- Upright at the tail of a 3 g aircraft; carries the rudder's actuator and sets the tailplane's angle.
- Datum: rear end of the 0.7 mm body rod, on its axis; x forward, z up.
- Foot: on the rod at z 0.35, in a fork 0.55 mm wide from x 0 to 5.9, with cheeks up to z 1.5.
- Tailplane spar: must rest on the post at 10°, its underside at z 4.06 at x 0, falling forward.
- Rudder hinge line: upright at x 1.0; keep 0.4 mm ahead of it above the tailplane.
- Actuator plate: 4.5 × 18 mm, glued to one face, x 1.4 to 5.9, centred at z 21.3.
- Coil: 6.2 mm diameter, axis fore and aft at z 21.3, from x 0.4 to 3.0.
- Side load 0.01 N at z 20.
- Five a year.

All the interfaces lie in one plane, so the post can be a flat piece. It is cut by laser from cedar veneer 0.5 mm thick, with the grain upright to resist bending.

The foot is 5.9 mm long and fills the fork. Behind the upright it forms a short heel, from x 0 to 1.4, whose top is cut at 10°. The tailplane's spar lies on that slope, so the angle comes from the cut and needs no jig.

Above the heel the post is 4.5 mm wide and matches the actuator plate. It ends at z 30.3, level with the plate's top. A notch 6.25 mm high lets the coil sit across the wood's thickness. It leaves 2.9 mm of wood, which the glued plate backs up.

Just above the heel the side load gives 0.01 × 16 / 0.188 = 0.85 MPa, which is little for cedar.

The model, in CadQuery:

```python
"""Fin post. Its foot fills the fork on the rod, and its heel carries the tailplane's spar, which sets the incidence.

The solid's origin is on the rudder's hinge line, at x 1.0 and z 21.3 from the brief's datum. Its x points forward and its y up;
the wood lies from z 0 to -0.5. ROD_TAIL, TAIL_X and FIN_X are places along the aircraft, where the rod's rear end is at -78.
"""

from math import radians, sin, tan
import cadquery as cq

GLUE = 0.05  # play in a glued round seat
TOUGH_T = 0.023  # film under the tailplane
ROD_D = 0.7
ROD_TAIL = -78
TAIL_X = -81.7
TAIL_CHORD = 25
TAIL_ANGLE = 10
FIXED_T, HINGE_GAP = 0.5, 0.4
FIN_X = -77
FIN_Z = 21.3
PLATE_L = 18
FIXED_W = 4.9
COIL_D = 6.2
COIL_FRONT = 2

TAIL_Z = ROD_D / 2 + TOUGH_T + TAIL_CHORD * sin(radians(TAIL_ANGLE))
POST_REAR, POST_FRONT, FIN_TOP = FIN_X + HINGE_GAP, FIN_X + FIXED_W, FIN_Z + PLATE_L / 2


def under_tail(x):
    """The height of the tailplane's underside."""
    return TAIL_Z - (x - TAIL_X) * tan(radians(TAIL_ANGLE))


notch = cq.Workplane("XY").rect(2 * COIL_FRONT, COIL_D + GLUE).extrude(-FIXED_T)
corners = [(ROD_TAIL, ROD_D / 2), (POST_FRONT, ROD_D / 2), (POST_FRONT, FIN_TOP), (POST_REAR, FIN_TOP),
           *[(x, under_tail(x)) for x in (POST_REAR, ROD_TAIL)]]
post = (
    cq.Workplane("XY")
    .polyline([(x - FIN_X, z - FIN_Z) for x, z in corners])
    .close()
    .extrude(-FIXED_T)
    .cut(notch)
)

result = post
```
